Cameras and drop boxes hang from a plate under a drone. Four identical links connect that plate to the payload's frame, which comes to 1,200 links a year.

Datum: underside of the plate, on the link's centre line.
- One M3 screw comes down through the plate and reaches 7 mm below it.
- The payload's frame is held by two 3 mm pins, 39 mm below the datum and 7.5 mm to either side. Pins run fore and aft, and the frame's forks leave 7 mm for the link.

The whole payload pulls with 49 N. That is 12 N a link, but design for one link catching it all. Used outdoors, with payloads changed often.

The pins are parallel and the link is flat between their forks, so it can be cut from 6 mm plate by laser. 6061-T6 holds the thread and, anodised, stands weather.

The body is 13 mm wide. At the bottom two round eyes, 8 mm across with 3.2 mm holes, spread to the pins and leave 2.4 mm of metal round each. Radii of 2.2 mm lead from body to eyes.

A slot of 24 x 7 mm saves 2.6 g. The two legs beside it are 3 x 6 mm each, so 49 N pulls them with only 1.4 MPa. The pins sit 2.5 mm outside the legs' middles, and 24.5 N on that lever adds at most 6.8 MPa of bending. That makes 8.2 MPa, where 6061-T6 yields at 240. Thickness is set by the thread instead: M3 tapped into the top edge leaves 1.5 mm on either side.

The solid head is 9 mm deep and the tapped hole runs out into the slot, so chips fall clear and the screw can't bottom.

The part in build123d (millimetres):

```python
"""Payload hanger, drawn lying flat. The origin is the datum, y points up and z runs along the pins."""

from build123d import *

HANGER_W, HANGER_T, HANGER_DROP, HANGER_HEAD, HANGER_SLOT = 13, 6, 43, 9, 7
EYE_D, EYE_PITCH, EYE_HOLE = 8, 15, 3.2
LOW = (Align.CENTER, Align.CENTER, Align.MIN)
drilled = True

eye_y, waist = EYE_D / 2 - HANGER_DROP, 10 - HANGER_DROP
with BuildPart() as hanger:
    with BuildSketch() as outline:
        with Locations((0, (eye_y + 1) / 2)):
            Rectangle(HANGER_W, -eye_y - 1)
        with Locations((EYE_PITCH / 2, eye_y), (-EYE_PITCH / 2, eye_y)):
            Circle(EYE_D / 2)
        fillet([v for v in outline.vertices() if v.Y < -1 and abs(v.X) < HANGER_W / 2 + 0.1 and v.Y > eye_y + 0.5], 2.2)
        with Locations((0, (waist - HANGER_HEAD) / 2)):
            SlotOverall(-waist - HANGER_HEAD, HANGER_SLOT, rotation=90, mode=Mode.SUBTRACT)
    extrude(amount=HANGER_T / 2, both=True)
    with Locations((EYE_PITCH / 2, eye_y), (-EYE_PITCH / 2, eye_y)):
        Hole(EYE_HOLE / 2)
    if drilled:
        Cylinder(1.5, HANGER_HEAD + 2, rotation=(90, 0, 0), align=LOW, mode=Mode.SUBTRACT)  # M3

result = hanger.part
```
